Please design the upper body of a folding pocket drone, 100,000 a year. Datum: body centre, z = 0 at the seam, x to the nose.

- Chassis rim: 66 mm wide, ends arched at R105 to x = ±66.3.
- Hinge posts end at z = 0, at (±51.4, ±25), with recesses 3.8 wide and 1 deep. A 1.7 mm screw rises through each to z = 4. Side load: 65 N.
- Folded rotors swing in from both sides, between x = ±45 and outside y = ±11.3, or, past x = ±24, outside a line that runs out to y = ±17.4 at x = ±45. Their blades reach up to z = 8.9, their hubs, within x = ±9, up to z = 10.
- Each open arm points outward, turned 12.5° toward its end of the body. Opposite its rotor is a cam of 6.4 mm radius, z = -5.6 to -3.4, whose 45° ramps are at 5.9 mm radius, 47° either side. Hold the arm at both ends of its travel: 100° front, 110° rear.
- Button: 13.4 mm flange at x = -21.7, underside z = 13.95, travel 0.25. Keep it from falling in.
- A trim strip, the band, covers the middle. Its two 3.6 mm bosses, at x = ±47, reach down to z = 8.8 and are screwed from below.
- Camera axles, 3 mm, lie at x = 61.6, z = -4.8, in slots open above, y = ±6.3 to ±7.6. Close the slots.
- Wires reach z = 14; stay below z = 20.

One ABS moulding can do all of this if everything inside hangs straight down from the roof. The wall is 1.0 mm.

The side pockets have walls of their own and open outward under an arched edge, which rises to z = 10.4 at its middle and clears the folded rotors there by 0.4 mm. Parting the tool along that edge avoids a slide.

Over each hinge a 3.6 mm boss reaches 1 mm into the post's recess, so the side load doesn't rest on the screw. Four fins brace the boss.

Beside it hangs a tongue, 7.6 mm wide and 1.35 mm thick at its tip, with a ridge that rides over the arm's cam. ABS is springy enough for that.

The button drops into a well, whose floor has an 11 mm hole, smaller than the flange. Two cups take the trim's screws, and two fingers close the camera's slots. Raised panels, 0.75 mm high, and low bars break up the dome.

CAD program (build123d, mm):

```python
"""Top shell. Heights count from 13.8 below the seam: the brief's z = 0 is SEAM_Z here."""

import functools
import math
from build123d import *

WALL = 1.0
RIB = 0.95
DRAFT = 0.6
SKIN_DRAFT = 3.0
LEAD_IN = 0.3
SEAM_Z = 13.8
DOME_Z = 29.85
HULL_X = 66.3
HULL_Y = 33.0
END_R = 105.0
CORNER_R = 3.5
CROWN_DROP, CROWN_POWER, BLEND_R = 4.4, 2.6, 1.2  # the blend joins the dome to the side walls
POCKET_Y, POCKET_X = 11.3, 24.0  # the waist, and where it starts to flare
POCKET_KNEE, POCKET_END, POCKET_LIP = (45.0, 17.4), (47.5, 30.4), (50.4, 33.3)  # from its end to its lip the pocket's wall rounds into the side
EAVE_Z, EAVE_END_Z = 24.2, 22.6
PANEL = [(8.2, 12.1), (20.6, 28.6), (52.9, 28.5), (56.5, 20.8), (63.8, 13.3), (63.8, 12.1)]
PANEL_FIELD = [(9.0, 15.4), (16.6, 25.4), (36.2, 25.4), (29.2, 15.4)]
PANEL_H, FIELD_H = 0.75, 0.3
BARS, BAR_Y, BAR_PITCH, BAR_L, BAR_STEP, BAR_W = 4, 15.8, 3.35, 16.0, 4.8, 1.4
BAND_SCREW_X, BAND_SEAT_Z = 47.0, 22.6
BUTTON_X = -21.7
WELL_D, WELL_DRAFT, WELL_HOLE_D, WELL_Z = 13.9, 6.0, 11.0, 27.2  # the shell's well, whose floor keeps the button in
PILOT_D = 1.35
PILOT_DEPTH = 5.7
CLEAR_D = 2.0
BOSS_D = 3.6
HINGE_X, HINGE_Y, SWEEP = 51.4, 25.0, 12.5
FOLD = {1: 100.0, -1: 110.0}
SHOULDER_D = 8.0
SPIGOT_H = 1.0
LOBE_ANGLE = 47.0
SEAT_R, PRELOAD = 5.9, 0.3  # open or folded, the tongue's ridge sits this far out on the lobe's ramp, and is still bent so much
TONGUE_R = 6.3
TONGUE_T = 1.35
TONGUE_W = 7.6
TONGUE_Z = 8.3
TONGUE_LEAD = 0.7
CAMERA_X = 61.6
CAMERA_Z = 9.0
BARREL_Y = 6.0
STUB_D = 3.0
CHEEK_Y, CHEEK_T, STUB_PLAY = BARREL_Y + 0.3, 1.3, 0.2
CORNERS = {"front left": (1, 1), "front right": (1, -1), "rear left": (-1, 1), "rear right": (-1, -1)}
HINGES = [(sx * HINGE_X, sy * HINGE_Y) for sx, sy in CORNERS.values()]
SIDES = (1, -1)
ABOVE = 40.0  # a height clear of everything


def tan(angle):
    return math.tan(math.radians(angle))


def polar(radius, angle):
    return radius * math.cos(math.radians(angle)), radius * math.sin(math.radians(angle))


def polygon(points):
    return Face(Wire.make_polygon([(*p, 0) for p in points]))


def grown(face, amount):
    return Face(face.outer_wire().offset_2d(amount, kind=Kind.INTERSECTION))


def drafted(face, root, tip, angle=DRAFT, true_at=None):
    """A prism from height root to tip that narrows toward the tip, and has the face's size at the tip or at true_at."""
    prism = upright(face, min(root, tip), max(root, tip))
    walls = [f for f in prism.faces() if f.bounding_box().size.Z > 0.01]
    return prism.draft(walls, Plane((0, 0, tip if true_at is None else true_at), z_dir=(0, 0, tip - root)), angle)


def rib(x0, x1, y0, y1, root, tip, angle=DRAFT, true_at=None):
    return drafted(polygon([(x0, y0), (x1, y0), (x1, y1), (x0, y1)]), root, tip, angle, true_at)


def boss(d, root, tip, x=0.0, y=0.0, angle=DRAFT):
    """A round boss or core pin, d across at its tip."""
    height, way = abs(tip - root), Plane((x, y, root), x_dir=(1, 0, 0), z_dir=(0, 0, tip - root))
    return Solid.make_cone(d / 2 + height * tan(angle), d / 2, height, way) if angle else Solid.make_cylinder(d / 2, height, way)


def pilot(d, root, tip, x=0.0, y=0.0, angle=DRAFT, lead_in=LEAD_IN):
    """A boss with a lead-in at its tip."""
    pin = boss(d, root, tip, x, y, angle)
    return pin.chamfer(lead_in, None, [pin.edges().sort_by(Axis.Z)[-1 if tip > root else 0]])


def block(x0, x1, y0, y1, z0, z1):
    return Solid.make_box(abs(x1 - x0), abs(y1 - y0), abs(z1 - z0), Plane((min(x0, x1), min(y0, y1), min(z0, z1))))


def upright(face, z0=0.0, z1=ABOVE):
    return Solid.extrude(Pos(0, 0, z0) * face, (0, 0, z1 - z0))


def quartered(points):
    """The outline in each of the body's four quarters."""
    return [polygon([(sx * x, sy * y) for x, y in points]) for sx, sy in CORNERS.values()]


def both_sides(shape):
    return [shape, shape.rotate(Axis.Z, 180)]


def heading(sx, sy, fold=0.0):
    return math.degrees(math.atan2(sy, sx * tan(SWEEP))) + sx * sy * fold


def hinge(sx, sy, fold=0.0, z=0.0):
    """The frame of an arm, folded by so many degrees."""
    return Pos(sx * HINGE_X, sy * HINGE_Y, z) * Rot(0, 0, heading(sx, sy, fold))


def end_x(y):
    return HULL_X - END_R + math.sqrt(END_R**2 - y**2)


@functools.cache
def dome(grow=0.0):
    """The top's smooth surface, moved outward by grow: a loft across the body through its long profiles."""
    sections, base = [], SEAM_Z - 1
    for y in range(-36, 37, 6):
        side = abs(y) / HULL_Y
        x = end_x(y) + grow * END_R / math.sqrt(END_R**2 - y**2) + tan(SKIN_DRAFT)
        top = DOME_Z - CROWN_DROP * side**CROWN_POWER + grow * (1 + 0.06 * side**3)
        knee = 2.9 - 1.9 * side**2
        half = [(x, base), (x - 0.25, base + 0.3 * (top - base)), (x - knee, top - 1.0 - 0.55 * knee), (x - 17, top - 0.6), (17, top)]
        poles = [(u, y, z) for u, z in half] + [(-u, y, z) for u, z in reversed(half)]
        profile = Edge.make_bspline(poles, [0] * 4 + [0.06, 0.17, 0.38, 0.62, 0.83, 0.94] + [1] * 4, 3)
        sections.append(Wire([profile, Edge.make_line(poles[-1], poles[0])]))
    return Solid.make_loft(sections)


def plan(grow=0.0, ends=0.0):
    """The body's outline at the seam: straight sides, arched ends (moved out by ends), round corners."""
    y, apex, radius = HULL_Y + grow, HULL_X + ends + grow, END_R + grow
    x = apex - radius + math.sqrt(radius**2 - y**2)
    edges = []
    for s in SIDES:
        edges += [Edge.make_three_point_arc((s * x, -s * y), (s * apex, 0), (s * x, s * y)), Edge.make_line((s * x, s * y), (-s * x, s * y))]
    face = Face(Wire(edges))
    return face.fillet_2d(CORNER_R + grow, face.vertices())


@functools.cache
def hull(grow=0.0, below=0.0):
    """The dome between the side walls, from the seam (or below it) up."""
    return (dome(grow) & drafted(plan(grow, 0.4), SEAM_Z - below, ABOVE, SKIN_DRAFT, true_at=SEAM_Z)).solid()


def blended_hull():
    top = hull().faces().sort_by(SortBy.AREA)[-1]
    return hull().fillet(BLEND_R, [edge for edge in top.edges() if edge.bounding_box().max.Z > SEAM_Z + 1])


def pocket():
    """The left side pocket, in which the folded arms lie."""
    (kx, ky), (ex, ey), (lx, ly) = POCKET_KNEE, POCKET_END, POCKET_LIP
    edges = [Edge.make_line((-POCKET_X, POCKET_Y), (POCKET_X, POCKET_Y)), *Wire.make_polygon([(lx, ly), (lx, ly + 3), (-lx, ly + 3), (-lx, ly)], close=False).edges()]
    for s in SIDES:
        edges += [Edge.make_tangent_arc((s * POCKET_X, POCKET_Y), (s, 0), (s * kx, ky)), Edge.make_line((s * kx, ky), (s * ex, ey)),
                  Edge.make_tangent_arc((s * ex, ey), (s * (ex - kx), ey - ky), (s * lx, ly))]
    return Face(Wire(edges))


def eave(lift=0.0):
    """All that lies under the shell's arched left edge."""
    x, y = POCKET_LIP[0] + 1.2, HULL_Y - 4
    arch = Edge.make_three_point_arc((x, y, EAVE_END_Z + lift), (0, y, EAVE_Z + lift), (-x, y, EAVE_END_Z + lift))
    foot = Wire.make_polygon([arch @ 1, (-x, y, 0), (x, y, 0), arch @ 0], close=False)
    return Solid.extrude(Face(Wire([arch, *foot.edges()])), (0, ABOVE, 0))


def tongue_frame(sx, sy):
    """x points from the hinge to its detent tongue, which faces the arm's lobe at half travel."""
    return hinge(sx, sy, FOLD[sx] / 2) * Rot(0, 0, 180)


def tongue(sx):
    """A spring leaf with a ridge, drawn unbent. Open and folded it presses on a ramp of the arm's lobe with about 2 N, and so holds the arm on its stop; the lobe lifts it with 5 to 7 N."""
    seat, ridge = polar(SEAT_R, FOLD[sx] / 2 - LOBE_ANGLE)
    crest = seat - PRELOAD
    half = [(crest, ridge), (TONGUE_R, ridge + 0.6 * (TONGUE_R - crest)), (TONGUE_R, TONGUE_W / 2), (TONGUE_R + TONGUE_T, TONGUE_W / 2)]
    # The ridge's tip is bevelled, and rides over the lobe as the shell goes on
    bevel = Plane((crest, 0, TONGUE_Z + TONGUE_LEAD), z_dir=(TONGUE_LEAD, 0, 0.5))
    return drafted(polygon(half + [(x, -y) for x, y in reversed(half)]), DOME_Z, TONGUE_Z).split(bevel)


def shell_holes():
    """The openings under the band: the button's well, and the cups with their screw holes."""
    cups = [boss(BOSS_D + 0.3, ABOVE, BAND_SEAT_Z, s * BAND_SCREW_X) for s in SIDES]
    screws = [boss(CLEAR_D, BAND_SEAT_Z, BAND_SEAT_Z - WALL, s * BAND_SCREW_X, angle=0) for s in SIDES]
    return [*cups, *screws, boss(WELL_D, DOME_Z + 1, WELL_Z, BUTTON_X, angle=WELL_DRAFT), boss(WELL_HOLE_D, WELL_Z, WELL_Z - WALL, BUTTON_X, angle=0)]


panels, fields = quartered(PANEL), quartered(PANEL_FIELD)
recess = drafted(pocket(), SEAM_Z - 2, ABOVE, true_at=SEAM_Z)
pocket_wall = drafted(grown(pocket(), WALL), ABOVE, SEAM_Z - 2, true_at=SEAM_Z) - recess
with BuildSketch() as bars:
    for k in range(BARS):
        with Locations(*[(0, s * (BAR_Y + k * BAR_PITCH)) for s in SIDES]):
            Rectangle(BAR_L + k * BAR_STEP, BAR_W)
with BuildPart() as shell:
    add(blended_hull())
    # Four raised panels, each with a sunken field, and low bars between them
    add([dome(FIELD_H) & upright(face, SEAM_Z + 1) for face in [*panels, *bars.faces()]])
    add([dome(PANEL_H) & upright(panel - field, SEAM_Z + 1) for panel, field in zip(panels, fields)])
    # Hollow, but for the walls of the pockets, which open sideways under the eaves
    add(hull(-WALL, 0.5) - both_sides(pocket_wall), mode=Mode.SUBTRACT)
    add(both_sides((eave() & recess).solid()), mode=Mode.SUBTRACT)
    # Screw bosses over the hinges, with four fins that brace them and keep the arms down; detent tongues
    inside = [pilot(BOSS_D, DOME_Z, SEAM_Z - SPIGOT_H, x, y, lead_in=0.2) for x, y in HINGES]
    inside += [tongue_frame(*c) * Rot(0, 0, a) * rib(0, SHOULDER_D / 2, -RIB / 2, RIB / 2, DOME_Z, SEAM_Z + 0.05) for c in CORNERS.values() for a in range(45, 360, 90)]
    inside += [tongue_frame(*c) * tongue(c[0]) for c in CORNERS.values()]
    # Fingers that keep the camera's axles in their slots, cups for the band's bosses, and the button's well
    inside += [rib(CAMERA_X - STUB_D / 2 + 0.2, CAMERA_X + STUB_D / 2 - 0.2, s * CHEEK_Y, s * (CHEEK_Y + CHEEK_T), DOME_Z, CAMERA_Z + (STUB_D + STUB_PLAY) / 2) for s in SIDES]
    inside += [boss(BOSS_D + 0.3 + 2 * WALL, DOME_Z, BAND_SEAT_Z - WALL, s * BAND_SCREW_X) for s in SIDES]
    inside += [boss(WELL_D + 2 * WALL - 0.2, DOME_Z, WELL_Z - WALL, BUTTON_X, angle=WELL_DRAFT)]
    under_skin = dome(-WALL / 2) + block(-HULL_X, HULL_X, -HULL_Y, HULL_Y, 0, SEAM_Z)
    add([feature & under_skin for feature in inside])
    add([boss(PILOT_D, SEAM_Z - SPIGOT_H, SEAM_Z - SPIGOT_H + PILOT_DEPTH, x, y) for x, y in HINGES], mode=Mode.SUBTRACT)
    add(shell_holes(), mode=Mode.SUBTRACT)

result = shell.part
```
